When a drive tray's latch is released, this spring has to throw the handle open so that nobody takes it for shut. It sits round the handle's vertical 2 mm hinge pin, in a round pocket 4.2 mm across with 4.4 mm of height. Sizes are from the pin's axis. With the handle shut, the handle offers a slot running to the left, 1.1 mm wide, its front side 1.9 mm ahead of the axis and its end 7.7 mm out. The fixed housing offers a face above it that starts 4.3 mm behind the axis and 0.3 mm to its left, ends 6.7 mm behind it, and runs rearward and 30 degrees toward the left. The handle swings 60 degrees. It needs about 20 N mm when shut and some push left when open. The air is dry and warm; 200,000 are wanted a year.

There is room for a torsion coil round the pin, so the spring needs no anchors beyond its two legs. I use 0.55 mm stainless spring wire on a mean radius of 1.67 mm. The coil is 3.9 mm across, clears the pocket, and still leaves 0.3 mm round the pin once the shut handle has tightened it to a mean radius of 1.6 mm.

With 5.125 turns and 15 degrees of preload in the open position, the shut spring is wound 75 degrees. That gives 190,000 x 0.55⁴ x 1.31 / (64 x 3.34 x 5.125) = 21 N mm, a little less with the legs' own bending. About 4 N mm remain when open. The wire then works at some 1,200 MPa, so it must be hard drawn.

Both legs are straight and 6 mm long, one for each seat, and an automatic coiler makes the whole part. The pitch of 0.6 mm keeps the turns just apart, even when the shut handle has wound it down to 0.58 mm.

The program draws the free shape, to which the coiler is set, with the legs 135 degrees apart. The shut handle holds the spring at 5.33 turns, with its legs 60 degrees apart. Coiled to that shape it would give no torque when shut.

The part in CadQuery (millimetres):

```python
"""Handle spring, drawn in its free shape, from which the shut handle winds it 75 degrees.

Closing the handle winds it tighter. The lower leg bears on the handle, the upper one on the housing.
The pin's axis is Z; the rear is toward -X and the left toward -Y. The middle of the lower leg's wire is at z = 0.
"""

import math

import cadquery as cq

TORSION_WIRE, TORSION_R, TORSION_PITCH = 0.55, 1.67, 0.6
TORSION_LEG = 6
LEG_ANGLE = 30 - 75  # of the upper leg, from the rear toward the left: its seat's, less the winding; the lower leg points to the left
TORSION_TURNS = 5 + (90 + LEG_ANGLE) / 360

coil = cq.Wire.makeHelix(TORSION_PITCH, TORSION_TURNS * TORSION_PITCH, TORSION_R).Edges()[0]
leg = cq.Edge.makeLine(cq.Vector(TORSION_R, -TORSION_LEG, 0), coil.startPoint())
angle = math.radians(180 + LEG_ANGLE)
upper_leg = cq.Edge.makeLine(
    coil.endPoint(),
    coil.endPoint() + cq.Vector(math.cos(angle), math.sin(angle), 0) * TORSION_LEG,
)
wire = cq.Wire.assembleEdges([leg, coil, upper_leg])

result = (
    cq.Workplane("ZX", origin=(TORSION_R, -TORSION_LEG, 0))
    .circle(TORSION_WIRE / 2)
    .sweep(wire, transition="transformed")
)
```
